At the top of a mast's sliding tube, this part joins a ball nut to the tube and guides it in a 150 mm honed bore. Heights count from the top face of the bearing cup below. That cup has a 100 mm seat, a 149 mm rim and twelve M6 screws on 135 mm; a spacer in the seat must be held down 8 mm below the face. The nut has a 63 mm body reaching 79 mm below its flange, and a flange 93 mm across and 14 mm thick with flats 70 mm apart, for eight M8 screws on 78 mm. A turning screw head ends 69 mm below the face. Only 39 mm is free above that face, screw heads included. The load is 16 kN hanging and 19 kN sideways on a 25 x 2.5 mm guide band. Grease drips in 55 mm off axis and must reach nut and bearing. Ten a year.

The nut fixes the heights. Its body must end above the turning screw head, so its flange needs to sit at least 10 mm up; the floor is 12 mm, which leaves 2 mm. The total height is 30 mm, and 6 mm screw heads still fit under the 39 mm limit.

I turn it from C45 in two chuckings. Below, a 99.96 mm spigot, 8 mm long, centres it in the cup and holds the spacer. The spigot also lengthens the eight M8 threads to 20 mm; each carries 2 kN.

The band runs in a 145 mm groove that the cup's rim closes from below, so the band needs no stretching. It sees 19,000 / (150 x 25) = 5 MPa.

A 118 mm well catches the grease. Two 5 mm drains beside the nut's flats pass it down to the bearing. Plain holes would leave the nut dry: they open at the well's floor, 14 mm below the top of the nut's flange, and the grease would run off before it could rise to the balls. So each drain has a pressed-in tube, 5 mm outside, 4 mm inside and 35 mm long, that stands 15 mm above the floor; the well, filled with about 80 cm³ before the first run, then feeds the nut over its flange and spills the rest to the bearing. The nut can draw the well down only to the top of its flange, 1 mm or 9 cm³ below the tubes' mouths, so a greasing of more than that reaches the bearing too. The program draws the tubes in one with the piston. Apart from them, the thinnest wall, between screw holes and groove, is 1.7 mm.

The part in build123d (millimetres):

```python
"""Piston. Its well holds fluid grease for the nut, and spills the rest to the cup's bearing."""

import math
from build123d import *

CLEAR = {3: 3.4, 4: 4.5, 5: 5.5, 6: 6.6, 8: 9, 10: 11, 12: 13.5, 16: 17.5, 20: 22}
FIT = 0.04  # comes off a shaft or spigot that slides into an H7 bore
LEAD_IN, SEAT_LEAD_IN = 1, 0.5
GREASE_WAY = 5


def row(pitch, count, middle=0):
    return [middle + (k - (count - 1) / 2) * pitch for k in range(count)]


def polar(radius, angle):
    return (radius * math.cos(math.radians(angle)), radius * math.sin(math.radians(angle)))


def ring(diameter, count, start=0):
    return [polar(diameter / 2, start + 360 * k / count) for k in range(count)]


BARREL = (172, 150)
BAND_W = 25
BAND_T = 2.5
CUP_SCREWS = ring(135, 12)
PISTON_H, PISTON_SPIGOT, WELL, WELL_FLOOR, WELL_DRAINS = 30, 8, 118, 12, ring(82, 2, 90)
DRAIN_BORE, DRAIN_RISE = 4, 15  # of the tube in each drain: its bore, and its height over the well's floor
UPPER_NUT = (63, 93, 93, 14)
UPPER_NUT_SCREWS = [polar(39, end + angle) for end in (0, 180) for angle in row(30, 4)]
CUP_BEARING = (65, 100, 23)


def holes(points, diameter, top=0, depth=None):
    """Holes along z in the part being built: right through, or down from the face at top."""
    if depth is None:
        with Locations(*[(x, y, top) for x, y in points]):
            Hole(diameter / 2)
    else:
        with Locations(*[(x, y, top - depth / 2) for x, y in points]):
            Cylinder(diameter / 2, depth, mode=Mode.SUBTRACT)


def outline(points, plane=Plane.XY, radius=0):
    """A sketch through the corners, counter-clockwise whichever way they are listed."""
    area = sum(a[0] * b[1] - b[0] * a[1] for a, b in zip(points, points[1:] + points[:1]))
    with BuildSketch(plane, mode=Mode.PRIVATE) as sketch:
        Polygon(*(points if area > 0 else points[::-1]), align=None)
        if radius:
            fillet(sketch.vertices(), radius)
    return sketch.sketch


def lathe_section(steps):
    """The half section of a round piece, from (diameter, z) corners."""
    return outline([(d / 2, z) for d, z in steps], Plane.XZ)


bore, spigot, groove, lip = UPPER_NUT[0], CUP_BEARING[1] - FIT, BARREL[1] - 2 * BAND_T, BARREL[1] - 1
with BuildPart() as piston:
    revolve(lathe_section([(bore, -PISTON_SPIGOT), (spigot - 2 * LEAD_IN, -PISTON_SPIGOT), (spigot, LEAD_IN - PISTON_SPIGOT), (spigot, 0), (groove, 0), (groove, BAND_W), (lip, BAND_W),
                           (lip, PISTON_H - LEAD_IN), (lip - 2 * LEAD_IN, PISTON_H), (WELL, PISTON_H), (WELL, WELL_FLOOR),
                           (bore + 2 * SEAT_LEAD_IN, WELL_FLOOR), (bore, WELL_FLOOR - SEAT_LEAD_IN)]), Axis.Z)
    holes(CUP_SCREWS, CLEAR[6])
    holes(UPPER_NUT_SCREWS, 8)
    with Locations(*[(x, y, WELL_FLOOR + DRAIN_RISE / 2) for x, y in WELL_DRAINS]):
        Cylinder(GREASE_WAY / 2, DRAIN_RISE)  # the tubes are pressed into through holes of this diameter, and drawn in one with the piston
    holes(WELL_DRAINS, DRAIN_BORE)

result = piston.part
```
